- A renewable rubbing pad for the side of a camera head that turns inside sewer pipes and may brush the wall.
- Datum: the flat on the head's aluminium side, 40.5 mm from the roll axis.
- Screw: one M3 × 8 countersunk, into a blind thread at the pad's centre that takes 4.5 mm.
- Along its front edge the flat is bounded by a round recess, 34.4 mm across and centred on the screw. The aluminium beyond rises to 4 mm above the flat.
- The aluminium's crown has a radius of 46 mm about the roll axis. The pad should touch the wall first.
- Must not scratch pipe linings. Wet, gritty.
- 600 a year.

Acetal slides on concrete and linings without scratching them, and a worn pad costs little to replace. I turn it from rod.

- **Diameter:** 33 mm, which leaves 0.7 mm all round in the recess.
- **Thickness:** 5 mm, for the reason below. With the top of its head 3.5 mm above the flat, an 8 mm screw has the 4.5 mm of thread that it needs.
- **Touching first:** the pad's top lies 45.5 mm from the roll axis. At the start of its bevel, 15.5 mm off centre, it reaches √(45.5² + 15.5²) = 48.1 mm, past the aluminium's 46 mm. That helps while the head turns, and in a narrow pipe. Square on to the wall of a wide one, the height above the flat decides. The aluminium in front of the pad stands 4 mm above it, so with a pad of 3.5 mm the aluminium would touch first, by 0.5 mm. At 5 mm the pad is 1 mm proud of the aluminium there.
- **Edge:** a 1 mm bevel, so that it rides over pipe joints.
- **Screw seat:** the countersink is about 1.7 mm deep and leaves 1.8 mm of plastic under it. If the head sat flush, its steel would come to rub on the lining as the pad wears. The countersink therefore starts at the floor of a counterbore 7 mm across and 1.5 mm deep. Change the pad before it has lost 1 mm: the aluminium would touch next, with the screw's head still 0.5 mm below it.

The model, in FreeCAD:

```python
"""Cheek cap."""

import FreeCAD as App
import Part
from FreeCAD import Vector

CLEAR = {1.6: 1.8, 2: 2.4, 2.5: 2.9, 3: 3.4, 4: 4.5, 5: 5.5, 6: 6.6}
CAP_D = 33
CAP_T = 5  # 1 mm proud of the aluminium in front of it
CAP_SINK = 1.5  # the screw's head lies so deep, to stay off the lining as the pad wears
CAP_SCREW = 3


def turned(*points):
    """A body of revolution through (radius, place along the axis)."""
    corners = [Vector(r, 0, z) for r, z in points]
    half = Part.Face(Part.makePolygon(corners + corners[:1]))
    return half.revolve(Vector(0, 0, 0), Vector(0, 0, 1), 360)


d, r = CAP_SCREW, CLEAR[CAP_SCREW] / 2
seat = CAP_T - CAP_SINK

result = turned(
    (r, 0),
    (CAP_D / 2, 0),
    (CAP_D / 2, CAP_T - 1),
    (CAP_D / 2 - 1, CAP_T),
    (3.5, CAP_T),  # the counterbore above the countersink
    (3.5, seat),
    (1.12 * d, seat),
    (r, seat - (1.12 * d - r)),
)
Part.show(result)
```
